The steered axle of a tow tractor is a box beam, and this is its lower flange. Measure from the beam's middle, and heights from the floor.

- Kingpins of 25 mm stand at ±325, upright. Each is pressed into this part over 9 mm.
- Two upright webs, 30 to 40 mm ahead of and behind the kingpins' line, run out to ±240. Their lower edges are 107 high.
- The steering knuckles' bushes begin at 107.5 high.
- Each wheel's brake plate turns about its kingpin at 42 mm from it, up to 45 degrees from straight.
- The beam rocks between two hangers, 71 mm ahead and behind.
- A grease nipple over the middle points down and must be reached from below.
- Sill strikes put 0.83 kN m into this part, bending it in its own plane.
- Keep 80 mm above the floor. One per tractor, 150 a year.

The brake plates shape the ends. A square end 96 mm wide would put its corner (30 + 48) × 0.707 = 55 mm toward a plate that turns at 42 mm. So the outline tapers to 54 mm and is rounded about each kingpin, 30 mm beyond its centre.

In the middle it widens to 112 mm, still 15 mm clear of each hanger. A 28 mm hole there lets the grease gun through. Across that hole, 0.83 kN m gives 34 N/mm².

It is 12 mm S355, laser cut, with its edges broken. That thickness holds the whole 9 mm pressed seat and puts the underside 95 mm above the floor. The kingpin holes are reamed only after the beam is welded, in line with those above, because welding would pull finished holes apart. The program shows them at their finished 25 mm; the laser must cut them at 23 mm, which leaves 1 mm a side to bore out and ream.

CAD program (CadQuery, mm):

```python
"""Beam bottom. z = 0 is its underside, 95 above the floor; x runs across the tractor, y forward."""

import cadquery as cq


def both_sides(right):
    """An outline from its right half, which rises."""
    return right + [(-x, y) for x, y in reversed(right)]


BEAM_T = 12
KINGPIN_X = 325
PIN_D = 25


def beam_outline(middle):
    end = KINGPIN_X + 30
    right = [(70, -middle), (120, -48), (KINGPIN_X - 60, -48), (end, -27), (end, 27), (KINGPIN_X - 60, 48), (120, 48), (70, middle)]
    return both_sides(right)


result = (
    cq.Workplane("XY")
    .polyline(beam_outline(56))
    .close()
    .extrude(BEAM_T)
    .edges("|Z and (not (<X or >X))")
    .fillet(20)
    .edges("|Z and (<X or >X)")
    .fillet(26)
    .faces(">Z")
    .workplane(origin=(0, 0, 0))
    .pushPoints([(-KINGPIN_X, 0), (KINGPIN_X, 0)])
    .hole(PIN_D)
    .faces(">Z")
    .workplane(origin=(0, 0, 0))
    .hole(28)
)
```
